The crawler's camera head is turned by a 16 mm gear motor, and we need its pinion: 150 a year.

All positions are from the motor's front face. The shaft is 3 mm with a flat at 2.5, and ends at 13.8. The motor's own bearing is weak sideways. The wall that carries the motor also holds a bronze bush on the same axis, 5.02 bore, from 1.6 to 9.6. The driven gear has 40 teeth of module 0.5. It lies from 8.45 to 14.45, with its axis 14.5 mm away. A fixed face stands at 15.

At peak the driven gear takes 1.4 N m. It runs slowly, greased, in dry gas.

The 14.5 mm centre distance with 40 teeth of module 0.5 leaves 18 teeth for the pinion. At peak a tooth carries 1.4 / 0.010 = 140 N, which would bend the motor's 3 mm shaft against its bearing. So the pinion gets a hub that runs in the bush and takes that force itself.

The hub is 4.97 mm across and reaches from 1.8 to 9.7, right up to the teeth. The teeth go on to 14.7, short of the fixed face. Their middle is only 2.6 mm beyond the bush.

For backlash each tooth is 0.12 mm thinner than standard, which leaves 0.67 mm at the pitch circle. On 4.75 mm of shared width its root then sees about 250 MPa, so I use 42CrMo4, hobbed and hardened. The hub is thinner than the 7.75 mm root circle, so the hob runs out freely over it. The bore is 3.06 with a flat at 2.56, and retaining compound fixes it on the shaft. About 0.95 mm of hub wall remains.

The part in CadQuery (millimetres):

```python
"""Roll pinion."""

import math
import cadquery as cq

HEAD_MODULE = 0.5
HEAD_BACKLASH = 0.12
ROLL_PINION = 18
PINION_BORE = (3.06, 2.56)
ROLL_HUB = (4.97, 1.8)
ROLL_TEETH_Z = (9.7, 14.7)


def polar(r, angle):
    return r * math.cos(angle), r * math.sin(angle)


def flank(module, teeth, backlash, steps):
    """(radius, half angle) along a 20 degree involute tooth, from its foot to its tip."""
    pitch, pressure = module * teeth / 2, math.radians(20)
    base, involute = pitch * math.cos(pressure), lambda a: math.tan(a) - a
    low = max(base, pitch - 1.25 * module)
    radii = [low + (pitch + module - low) * (k / steps) ** 1.3 for k in range(steps + 1)]
    return [(r, (math.pi * module - 2 * backlash) / (4 * pitch) + involute(pressure) - involute(math.acos(min(base / r, 1)))) for r in radii]


def spur_outline(module, teeth, backlash, z):
    side, root, step = flank(module, teeth, backlash, 2), module * (teeth / 2 - 1.25), 2 * math.pi / teeth
    (foot, wide), (mid, half), (tip, narrow) = side
    outline = cq.Workplane("XY", origin=(0, 0, z)).moveTo(*polar(root, -wide))
    for middle in (k * step for k in range(teeth)):
        outline = (
            outline.lineTo(*polar(foot, middle - wide))
            .threePointArc(polar(mid, middle - half), polar(tip, middle - narrow))
            .threePointArc(polar(tip, middle), polar(tip, middle + narrow))
            .threePointArc(polar(mid, middle + half), polar(foot, middle + wide))
            .lineTo(*polar(root, middle + wide))
            .threePointArc(polar(root, middle + step / 2), polar(root, middle + step - wide))
        )
    return outline.close()


def d_outline(d, flat):
    """The bore for a shaft with one flat, as the broach cuts it."""
    start = math.acos((flat - d / 2) / (d / 2))
    return [polar(d / 2, start + (2 * math.pi - 2 * start) * k / 16) for k in range(17)]


# Its hub runs in a bush right up to the teeth, which keeps their force off the motor's shaft
(hub, start), (teeth, end) = ROLL_HUB, ROLL_TEETH_Z
bush_journal = (
    cq.Workplane("XY", origin=(0, 0, start))
    .circle(hub / 2)
    .extrude(teeth - start)
    .faces("<Z")
    .edges()
    .chamfer(0.3)
)
bore = cq.Workplane("XY").polyline(d_outline(*PINION_BORE)).close().extrude(end)
pinion = (
    spur_outline(HEAD_MODULE, ROLL_PINION, HEAD_BACKLASH, teeth)
    .extrude(end - teeth)
    .union(bush_journal)
    .cut(bore)
)

result = pinion
```
